Two identical upright plates, front and rear, join a robot's torso to its waist. Design one. Datum: the roll pivot, x sideways, z up, mm; everything is symmetric in x.

- Pivot: a flanged bush, 10 mm outside, at (0, 0). It carries up to 1.3 kN along z, and 0.64 kN along x when the waist's yaw drive turns the torso with its full 22 N m; the torso rocks 12° each way.
- Below z = 14 the waist's cheeks stand at x = ±32.
- A spacer on an 8 mm shoulder screw at (0, 24).
- Rib boxes lie against both sides, leaning outward by 9°. M3 screws come square through their faces at (53.0, 101.3), (54.6, 111.1), (70.7, 212.9) and (81.5, 281.0); a 3 mm dowel at (62.1, 158.5).
- M4 studs at (±36, 126), (±40, 202), (±44, 288).
- M3 screws at (0, 74), (0, 282), (0, 291).

Keep it light. 40 a year, indoors.

The rib boxes meet this plate on its edges, so the edges themselves take the screws. That sets the thickness: an M3 thread in a 5 mm edge leaves 1 mm of metal on each side. The long sides lean 9° to lie flat on the ribs, and each has four threads 7 mm deep and a reamed dowel hole.

Towards the pivot the plate narrows to a tongue 24 mm wide, which clears the cheeks when the torso rocks. Through the bush's seat, (24 - 10) x 5 = 70 mm² remain, so 1.3 kN makes 19 MPa. The 0.64 kN along x strains the tongue more, since it bends it: where the tongue starts to widen, 56 mm above the pivot, 640 x 56 / (5 x 24² / 6) makes 75 MPa. With 11 MPa from the 1.3 kN that is 86 MPa, and 6061-T6 yields at 240 MPa.

Three windows take out weight. Between them stay cross bars of 12 mm and more where the M4 studs screw in, and strips of about 11 mm along the sides, deeper than the edge threads.

The outline is laser-cut from 6061, and threads, seats and edge holes follow in a jig. The bush's seat has a lead-in on both faces, so one plate serves front and rear.

The part in build123d (millimetres):

```python
"""Spine plate."""

import math
from types import SimpleNamespace as Sizes
from build123d import *

PITCH = {2: 0.4, 2.5: 0.45, 3: 0.5, 4: 0.7, 5: 0.8, 6: 1, 8: 1.25}  # ISO 261
LEAD_IN = 0.3
PIVOT = {3: Sizes(m=2, thread=3, head=(5, 1.5)),
         4: Sizes(m=3, thread=4, head=(6, 1.6), code="MF84", outside=8, width=3, flange=(9.2, 0.6)),
         6: Sizes(m=5, thread=7, head=(9, 2.5), shoulder=8, pilot=2.5, outside=8, width=4, flange=(12, 1)),  # 6 and 8 only rock, under high load: ISO 3547 flanged bushes
         8: Sizes(m=6, thread=7, head=(12, 3), shoulder=10, pilot=3.5, outside=10, width=5.5, flange=(15, 1)),
         30: Sizes(code="F6806", outside=42, width=7, flange=(45, 1.75))}
PIN_TIGHT = 2.98
SPINE_T = 5
SPINE_SCREWS, SPINE_PIN, SPINE_PIN_L = (-228, -218, -115, -46), -170, 10  # along the rib
SPINE_SPACER = (0, 24)
CHEST_RESTS = [(-40, 202), (40, 202)]
STRUT_SCREWS = [(0, 282), (0, 291)]
SPINE_CLIP = (0, 74)
CHEST_POSTS = [(-44, 288), (44, 288)]
BELT_POSTS = [(-36, 126), (36, 126)]
SHOULDER, LEAN = (142, 7, 318), 9
RIB_W = 54
RIB_T = 4
X = Vector(1, 0, 0)
Y = Vector(0, 1, 0)
DOWN = (Align.CENTER, Align.CENTER, Align.MAX)


def on_x(side, x, points):
    """Spots (y, z) on a face that looks along side * x."""
    return [Location(Plane((x, y, z), x_dir=Y, z_dir=X * side)) for y, z in points]


def on_y(side, y, points):
    return [Location(Plane((x, y, z), x_dir=X, z_dir=Y * side)) for x, z in points]


def drill(spots, d, depth):
    with Locations(*spots):
        Cylinder(d / 2, depth, align=DOWN, mode=Mode.SUBTRACT)


def tap(spots, m, depth):
    """A blind thread, with its core hole three pitches deeper."""
    drill(spots, m, depth)
    drill(spots, m - PITCH[m], depth + 3 * PITCH[m])


def cone(spots, d, depth):
    with Locations(*spots):
        Cone(d / 2 - depth, d / 2, depth, align=DOWN, mode=Mode.SUBTRACT)


def seat(spots, d, depth):
    """A reamed or bored seat with its lead-in."""
    drill(spots, d, depth)
    cone(spots, d + 2 * LEAD_IN, LEAD_IN)


def plate_seat(spots, d, t):
    """A seat through a plate that serves at the front and at the rear, so with a lead-in on both faces."""
    seat(spots, d, t)
    cone([spot * Pos(0, 0, -t) * Rot(180, 0, 0) for spot in spots], d + 2 * LEAD_IN, LEAD_IN)


def about(width):
    return -width / 2, width / 2


def outline(*corners):
    """A face through corners (a, b) or (a, b, radius)."""
    stops = []
    for before, here, after in zip(corners[-1:] + corners[:-1], corners, corners[1:] + corners[:1]):
        p, radius = Vector(*here[:2]), here[2] if len(here) > 2 else 0
        u, v = ((Vector(*q[:2]) - p).normalized() for q in (before, after))
        half = math.acos(max(-1, min(1, u.dot(v)))) / 2
        run = radius / math.tan(half)
        stops.append((p + u * run, p + (u + v).normalized() * (radius / math.sin(half) - radius), p + v * run) if radius else (p,))
    edges = []
    for stop, following in zip(stops, stops[1:] + stops[:1]):
        if len(stop) > 1:
            edges.append(Edge.make_three_point_arc(*stop))
        if (following[0] - stop[-1]).length > 1e-6:
            edges.append(Edge.make_line(stop[-1], following[0]))
    face = Face(Wire(edges))
    return face if face.normal_at().Z > 0 else -face


def symmetric(*half):
    """The outline whose right half is given."""
    return outline(*half, *[(-c[0], *c[1:]) for c in reversed(half) if c[0]])


def pad(plane, faces, span, mode=Mode.ADD):
    """Extrudes faces drawn on Plane.YZ, XZ or XY from one level of the third axis to another."""
    way = Vector(*map(abs, plane.z_dir))
    faces = faces if isinstance(faces, list) else [faces]
    extrude([Pos(way * min(span)) * plane.from_local_coords(f) for f in faces], abs(span[1] - span[0]), dir=way, mode=mode)


def point(frame, *local):
    return (frame * Pos(*local)).position


def rib_frame(side):
    return Pos(side * SHOULDER[0], *SHOULDER[1:]) * Rot(0, side * LEAN, 0)


def rib_point(depth, z):
    """(x, z) in the torso of a place on the left rib box, depth inside its outer face."""
    p = point(rib_frame(1), -depth, 0, z)
    return p.X, p.Z


SPINE_PINS = [rib_frame(side) * on_x(side, -side * RIB_W, [(-SHOULDER[1], SPINE_PIN)])[0] for side in (-1, 1)]

low, high = rib_point(RIB_W, SPINE_SCREWS[0] - 8), rib_point(RIB_W, SPINE_SCREWS[-1] + 15)
with BuildPart() as part:
    pad(Plane.XZ, symmetric((12, -12, 11.5), (12, 62, 12), low, high), about(SPINE_T))
    pad(Plane.XZ, [symmetric((47, 132, 6), (57, 196, 6)), symmetric((58, 208, 6), (69, 277, 6)), symmetric((0, 82, 5), (32, 119, 5))], about(SPINE_T), Mode.SUBTRACT)
    plate_seat(on_y(1, SPINE_T / 2, [(0, 0)]), PIVOT[8].outside, SPINE_T)
    drill(on_y(1, SPINE_T / 2, CHEST_POSTS + CHEST_RESTS + BELT_POSTS), 4, SPINE_T)
    drill(on_y(1, SPINE_T / 2, [*STRUT_SCREWS, SPINE_CLIP]), 3, SPINE_T)
    drill(on_y(1, SPINE_T / 2, [SPINE_SPACER]), 8, SPINE_T)
    drill(SPINE_PINS, PIN_TIGHT, SPINE_PIN_L - RIB_T)
    for side in (-1, 1):
        tap([rib_frame(side) * spot for spot in on_x(side, -side * RIB_W, [(-SHOULDER[1], z) for z in SPINE_SCREWS])], 3, 7)

result = part.part
```
